A small pneumatic gripper hangs from this post, 38 mm below a robot's tool plate, while two 6 mm air hoses loop past it. The plate brings two M4 screws from above, 11 mm apart, and has two reamed holes for 3 mm dowels 13 mm apart across that line; the gripper's top, 42 × 27.6 mm, has two M4 threads 32 mm apart along the same line and two reamed holes for 3 mm dowels 13 mm apart across it. The post carries the dowels, which are 8 mm long and pressed in to half their length. Gripper and part weigh 0.8 kg with their centre at most 120 mm below the post, in any attitude and at up to three times their weight; 4,000 are needed a year.

The post only has to keep the gripper square and leave room for the hoses. Held level, the load bends its top with 0.8 × 9.81 × 3 × 0.158 = 3.7 N m, about 5 MPa in a 20 mm stem, so the screws and dowels set the sizes.

At Ø20 the stem still has 2 mm of metal outside the upper dowels. It also leaves 2.5 mm beside the heads of the gripper's M4 screws, which go down through the foot and are reached from the side of the stem.

The foot is 5 mm thick and as long as the gripper, 42 mm. That makes the piece a simple turning from 6061 bar; two flats are then milled to the gripper's 27.6 mm width.

Both ends have reamed dowel holes, so a gripper can be replaced without teaching the robot its position again. The upper screws bite in blind threads 9.5 mm deep.

The model, in CadQuery:

```python
"""Gripper post."""

import cadquery as cq

LEAD_IN = 0.4
PITCH = {4: 0.7}  # by thread size
CLEARANCE = {4: 4.5}
PIN_D = 3  # dowels at both ends of the post
POST_DOWEL_PITCH = 13
TOOL_PIN_LENGTH = 8
POST_D, POST_HEIGHT, POST_FOOT, POST_TOP_PITCH, POST_FOOT_PITCH = 20, 38, 5, 11, 32
GRIPPER_BODY = (42, 27.6, 62)
FAR = 300

top = cq.Workplane("XY")
underside = cq.Workplane(cq.Plane((0, 0, -POST_HEIGHT), (1, 0, 0), (0, 0, -1)))

post_screws = [(-POST_TOP_PITCH / 2, 0), (POST_TOP_PITCH / 2, 0)]
gripper_screws = [(-POST_FOOT_PITCH / 2, 0), (POST_FOOT_PITCH / 2, 0)]
dowels = [(0, -POST_DOWEL_PITCH / 2), (0, POST_DOWEL_PITCH / 2)]

foot = (
    cq.Workplane("XY", origin=(0, 0, -POST_HEIGHT))
    .circle(GRIPPER_BODY[0] / 2)
    .extrude(POST_FOOT)
    .edges("%CIRCLE")
    .chamfer(LEAD_IN)
    .intersect(cq.Workplane("XY").box(FAR, GRIPPER_BODY[1], FAR))  # the foot is as wide as the gripper
)

post = (
    cq.Workplane("XY")
    .circle(POST_D / 2)
    .extrude(POST_FOOT - POST_HEIGHT)
    .faces(">Z")
    .edges()
    .chamfer(LEAD_IN)
    .union(foot)
)

# post screws, tapped, and dowels, reamed; the drill goes deeper than the thread or the reamer
top_depth = TOOL_PIN_LENGTH / 2 + 0.5
post = (
    post.copyWorkplane(top)
    .pushPoints(post_screws)
    .hole(4, 9.5)
    .pushPoints(post_screws)
    .hole(4 - PITCH[4], 9.5 + 1.6 * PITCH[4])
    .pushPoints(dowels)
    .hole(PIN_D, top_depth)
    .pushPoints(dowels)
    .hole(PIN_D - 0.2, top_depth + 0.6)
)

# gripper screws and dowels in the foot
foot_depth = TOOL_PIN_LENGTH / 2
result = (
    post.copyWorkplane(underside)
    .pushPoints(gripper_screws)
    .hole(CLEARANCE[4], POST_FOOT)
    .pushPoints(dowels)
    .hole(PIN_D, foot_depth)
    .pushPoints(dowels)
    .hole(PIN_D - 0.2, foot_depth + 0.6)
)
```
